The hollow base of a floor-mounted robot is open underneath, where fitters reach its screws and cables. Once they are done, the opening has to be shut against dust and hose water that runs under the base.

Heights count from the floor. The base has a flat, machined seat at 10 mm, facing down inside a round recess of 506 mm diameter. In the seat is a groove for an O-ring of 3 mm cord, 449 to 457 mm in diameter and 2.3 mm deep, and outside it are twelve M6 threads, 15 mm deep, evenly spaced on 474 mm. The screws have button heads 3.3 mm high. Nothing may touch the floor, or the base would rock on its feet. The cover carries no load but the O-ring's push. Sixty are needed a year.

The only load is the O-ring's push, so a flat disc will do. I laser-cut it from 3 mm mild steel and paint it; a pressed lid with a stiffening rim would need a tool that 60 a year can't pay for.

Height sets the upper limit on thickness. With 3 mm of sheet and a 3.3 mm screw head, 3.7 mm remain above the floor.

The disc is 494 mm across, 6 mm clear of the recess all round, so it drops in without fitting. Twelve 6.6 mm holes on 474 mm leave 6.7 mm of sheet to the edge. The screws stand 124 mm apart round the circle and about 10 mm outside the O-ring, close enough for thin sheet to hold the ring down between them. There is no opening inside the ring, so nothing else needs a seal.

CAD program (build123d, mm):

```python
"""Floor cover. z = 0 is its underside, 7 mm above the floor."""

import math
from build123d import *

CLEAR = {3: 3.4, 4: 4.5, 6: 6.6, 8: 9, 10: 11, 12: 13.5, 16: 17.5, 20: 22}
FLOOR_COVER_D = 494
FLOOR_COVER_T = 3
FLOOR_COVER_PCD = 474


def ring(count, pcd, start=0.0, centre=(0, 0)):
    """Places on a bolt circle."""
    turns = [math.radians(start + 360 * k / count) for k in range(count)]
    return [(centre[0] + pcd / 2 * math.cos(a), centre[1] + pcd / 2 * math.sin(a)) for a in turns]


def disc(r, at=(0, 0)):
    return Face(Wire.make_circle(r, Plane((*at, 0))))


def pad(plane, outline, height, slope=0.0, edge=0.0, root=0.0, mode=Mode.ADD):
    """Extrudes an outline from a plane, with draft, and with its far and its near edge rounded."""
    way = plane.z_dir * math.copysign(1, height)
    with BuildPart(mode=Mode.PRIVATE) as lump:
        extrude(plane * outline, abs(height), dir=way)
        is_end = lambda f: f.geom_type == GeomType.PLANE and abs(f.normal_at().dot(way)) > 0.9999
        if slope:
            draft([f for f in lump.faces() if not is_end(f)], Plane(plane.origin, z_dir=way), slope)
        for radius, k in ((edge, -1), (root, 0)):
            if radius:
                fillet(sorted(filter(is_end, lump.faces()), key=lambda f: f.center().dot(way))[k].edges(), radius)
    if mode != Mode.PRIVATE:
        add(lump.part, mode=mode)
    return lump.part


FLOOR_BOLTS = ring(12, FLOOR_COVER_PCD, 15)


def blank(thick, outline, *cuts):
    with BuildPart() as p:
        pad(Plane.XY, outline, thick)
        add([Solid.extrude(c, (0, 0, thick)) for c in cuts], mode=Mode.SUBTRACT)
    return p.part


def round_holes(places, d):
    return [disc(d / 2, at) for at in places]


result = blank(FLOOR_COVER_T, disc(FLOOR_COVER_D / 2), *round_holes(FLOOR_BOLTS, CLEAR[6]))
```
